A turbocharger's boost actuator must hang from the joint between bearing housing and compressor housing. The same part clamps that joint. Datum: the joint's clamping plane on the rotor axis; x and y seen from the exhaust end.

- Eight M6 bolts on a 186 mm circle, the first at 238.5°, then every 43°.
- It presses on the rim of a 174 mm disc. Inside the rim, a 163 mm shoulder rises 2.5 mm toward the exhaust end.
- Actuator floor: 52.5 mm across, centred at x = −75.9, y = 125.25, and 15.3 mm from the datum toward the air intake. Its axis leans 30° to the rotor, toward +x at the exhaust end.
- Two M6 studs on a 35 mm circle, 26° from horizontal.
- An end link passes through at assembly: eye 20 x 5.5 mm, nut 14.7 mm over corners.
- Rod force 317 N, or 520 N outward if the valve sticks; engine vibration.
- 20,000 a year.

One pressing can do both jobs. I use 3 mm S355 steel, blanked, formed at one stroke, then trimmed, pierced and zinc plated. Piercing after forming keeps the holes true to the bends.

The ring is 202 mm outside and 168 mm inside. That clears the 163 mm shoulder and leaves about 3 mm of bite on the disc's rim. From the ring a shelf bends back toward the intake at 45°, to a mount slanted at 30°, square to the rod. All bends have a 3 mm inside radius, one sheet thickness.

The outer edge is folded up to 15 mm above the clamping plane, because a flat arm this long would flex. I estimate 147 MPa under the rod's pull, and 240 MPa if the valve sticks, against a yield of 355; a vibration test must confirm it.

A 17 mm hole passes the link's nut, and a 22 x 7 mm slot across it passes the eye.

CAD program (OpenSCAD, mm):

```openscad
// Bracket. Z is the rotor's axis, toward the exhaust end; the clamping plane lies at Z = -180.

$fn = 96;
RING_FN = 360;

SPINDLE_X = -3;
SPINDLE_Z = -29;
LEVER_L = 20;
ROD_Y = 125.25;
ROD_ANGLE = 30;
REACH = 180.5;
STUD_PCD = 35;
STUD_ANGLE = 26;
BRACKET_Z = -180;
BRACKET_T = 3;
BEND_R = 3;
RING_D = 202;
RING_BORE = 168;
NOTCH_ANGLE = 31.5;
NOTCH_W = 15;
NOTCH_SPAN = 176;
NOTCH_R = 2;
SHELF_R = 103.5;  // the bend passes outside the ring
SHELF_TURN = 4.5;
SHELF_ANGLE = 45;
FOLD_Y = [3, 127];
FOLD_Z = -165;
MOUNT_D = 55;
TOOLING_HOLES = [[-46, 90.5, 6.5], [-86, 77, 8]];
C_BOLT_PCD = 186;
C_BOLT_ANGLES = [for (k = [0:7]) 238.5 + 43 * k];  // with a wider gap over the air outlet
BRACKET_FACE = BRACKET_Z + BRACKET_T;
ROD_AXIS = [sin(ROD_ANGLE), 0, cos(ROD_ANGLE)];
EYE = [SPINDLE_X, ROD_Y, SPINDLE_Z] + LEVER_L * [cos(ROD_ANGLE), 0, -sin(ROD_ANGLE)];
CAN = EYE - REACH * ROD_AXIS;
MOUNT = CAN + BRACKET_T * ROD_AXIS;
FOLD_X = MOUNT.x + (BEND_R - (BRACKET_FACE + BEND_R - MOUNT.z) * cos(ROD_ANGLE)) / sin(ROD_ANGLE) - BEND_R;

function polar(r, angle, centre = [0, 0]) = centre + r * [cos(angle), sin(angle)];

function unit(v) = v / norm(v);

function xy(p) = [p[0], p[1]];

// The arc of radius r that rounds corner p between its neighbours.
function arc(before, p, after, r) =
    let (
        a = unit(p - before),
        b = unit(after - p),
        turn = atan2(cross(a, b), a * b),
        side = sign(turn),
        centre = p - a * r * tan(abs(turn) / 2) + side * r * [-a.y, a.x],
        start = atan2(a.y, a.x) - 90 * side,
        steps = max(1, round(abs(turn) * $fn / 360))
    )
    [for (k = [0:steps]) polar(r, start + turn * k / steps, centre)];

// The face inside corners [x, y] or [x, y, radius].
module outline(corners) {
    n = len(corners);
    polygon([
        for (i = [0:n - 1])
            let (c = corners[i])
            each len(c) > 2
                ? arc(xy(corners[(i + n - 1) % n]), xy(c), xy(corners[(i + 1) % n]), c[2])
                : [c]
    ]);
}

// The path that runs gap to the left of another.
function beside(path, gap) =
    let (
        points = [for (p = path) xy(p)],
        ways = [for (i = [1:len(path) - 1]) unit(points[i] - points[i - 1])]
    )
    [
        for (i = [0:len(path) - 1])
            let (
                a = ways[max(i - 1, 0)],
                b = ways[min(i, len(ways) - 1)],
                s = a + b,
                spot = points[i] + [-s.y, s.x] * gap / (1 + a * b)
            )
            len(path[i]) > 2 ? [spot.x, spot.y, path[i][2] - gap * sign(cross(a, b))] : spot
    ];

APEX_X = MOUNT.x - (BRACKET_FACE - MOUNT.z) / tan(ROD_ANGLE);
APEX = [APEX_X, SHELF_R / cos(SHELF_TURN) + APEX_X * tan(SHELF_TURN), BRACKET_FACE];  // ring, shelf and mount meet here

// All that lies more than depth behind the bracket's front: ring, shelf, slanted mount and folded edge.
module behind_bracket(depth) {
    far = 170;
    top = FOLD_Z + 10;
    floor_z = BRACKET_Z - 120;
    side = FOLD_X - 30;
    corner = [FOLD_X, MOUNT.z + (MOUNT.x - FOLD_X) * tan(ROD_ANGLE)];
    fold = beside([[FOLD_X, top], [FOLD_X, BRACKET_FACE, BEND_R], [far, BRACKET_FACE]], -depth);
    slant = beside([[FOLD_X, top], [corner.x, corner.y, BEND_R], polar(far, -ROD_ANGLE, corner)], -depth);
    ridge = beside([
        [SHELF_R - 10, BRACKET_FACE],
        [SHELF_R, BRACKET_FACE, BEND_R + BRACKET_T],
        polar(far / 2, -SHELF_ANGLE, [SHELF_R, BRACKET_FACE])
    ], -depth);
    shelf_way = polar(sin(SHELF_ANGLE), 90 + SHELF_TURN);
    shelf = [shelf_way.x, shelf_way.y, cos(SHELF_ANGLE)];
    mount = ROD_AXIS;
    valley = unit(cross(shelf, mount));
    half = acos(shelf * mount) / 2;
    r = BEND_R + depth;

    // ring and fold, under the shelf
    intersection() {
        rotate([90, 0, 0])
            linear_extrude(2 * far, center = true)
                outline(concat(fold, [[far, floor_z], [side, floor_z], [side, top]]));
        rotate([0, 0, 90 + SHELF_TURN])
            rotate([90, 0, 0])
                linear_extrude(4 * far, center = true)
                    outline(concat(
                        [[-2 * far, top], [ridge[0].x, top]],
                        ridge,
                        [[ridge[2].x, floor_z], [-2 * far, floor_z]]
                    ));
    }

    // under the mount
    rotate([90, 0, 0])
        linear_extrude(2 * far, center = true)
            outline(concat(slant, [[slant[2].x, floor_z], [side, floor_z], [side, top]]));

    // bend in the valley between shelf and mount
    up = unit(shelf + mount);
    across = cross(valley, -up);
    valley_start = APEX + up * BEND_R / cos(half) + valley * 6;
    steps = 16;
    multmatrix([
        for (i = [0:2]) [-up[i], across[i], valley[i], valley_start[i]],
        [0, 0, 0, 1]
    ])
        linear_extrude(far)
            polygon([
                polar(r + 2, -half),
                polar(r + 2, half),
                for (k = [0:steps]) polar(r, half * (1 - 2 * k / steps))
            ]);
}

ROD_HOLE_D = 17;
ROD_SLOT = [22, 7];  // the slot lets the end link through
PLAN_DEPTH = 60;

module bracket_plan() {
    edge = FOLD_X - BRACKET_T - 1;
    reach = MOUNT_D / 2 * cos(ROD_ANGLE);
    circle(d = RING_D, $fn = RING_FN);
    polygon([
        [edge, FOLD_Y[0]],
        [0, FOLD_Y[0]],
        polar(RING_D / 2, 90 + SHELF_TURN / 2),
        [MOUNT.x + reach - 3, ROD_Y + 3],
        [MOUNT.x, FOLD_Y[1]],
        [edge, FOLD_Y[1]]
    ]);
    translate([MOUNT.x - 0.5, ROD_Y])
        scale([(reach + 0.5) / (MOUNT_D / 2), 1])
            circle(d = MOUNT_D, $fn = RING_FN);
}

module bracket_bore() {
    offset(r = -NOTCH_R) offset(delta = NOTCH_R) {
        circle(d = RING_BORE, $fn = RING_FN);
        rotate(NOTCH_ANGLE)
            offset(r = NOTCH_R) offset(delta = -NOTCH_R)
                square([NOTCH_SPAN, NOTCH_W], center = true);
    }
}

module plan() {
    translate([0, 0, FOLD_Z - PLAN_DEPTH])
        linear_extrude(PLAN_DEPTH)
            difference() {
                bracket_plan();
                bracket_bore();
                for (a = C_BOLT_ANGLES)
                    translate(polar(C_BOLT_PCD / 2, a)) circle(3.3);
                for (hole = TOOLING_HOLES)
                    translate(xy(hole)) circle(d = hole[2]);
            }
}

// rounded corners of the folded edge
module fold_trim() {
    translate([FOLD_X - BRACKET_T - 1, 0, 0])
        rotate([90, 0, 90])
            linear_extrude(BRACKET_T + 2)
                difference() {
                    translate([(FOLD_Y[0] + FOLD_Y[1]) / 2, FOLD_Z])
                        square([FOLD_Y[1] - FOLD_Y[0] + 2, 14], center = true);
                    outline([
                        [FOLD_Y[0], FOLD_Z - 20],
                        [FOLD_Y[1], FOLD_Z - 20],
                        [FOLD_Y[1], FOLD_Z, 6],
                        [FOLD_Y[0], FOLD_Z, 4]
                    ]);
                }
}

// rod hole, slot and stud holes in the slanted mount
module mount_holes() {
    translate(CAN)
        rotate([0, ROD_ANGLE, 0])
            translate([0, 0, -1])
                linear_extrude(BRACKET_T + 2) {
                    circle(d = ROD_HOLE_D);
                    hull()
                        for (s = [-1, 1])
                            translate([s * (ROD_SLOT[0] - ROD_SLOT[1]) / 2, 0])
                                circle(d = ROD_SLOT[1]);
                    for (a = [0, 180])
                        translate(polar(STUD_PCD / 2, STUD_ANGLE + a)) circle(3.4);
                }
}

module bracket() {
    difference() {
        intersection() {
            difference() {
                behind_bracket(0);
                behind_bracket(BRACKET_T);
            }
            plan();
        }
        fold_trim();
        mount_holes();
    }
}

bracket();
```
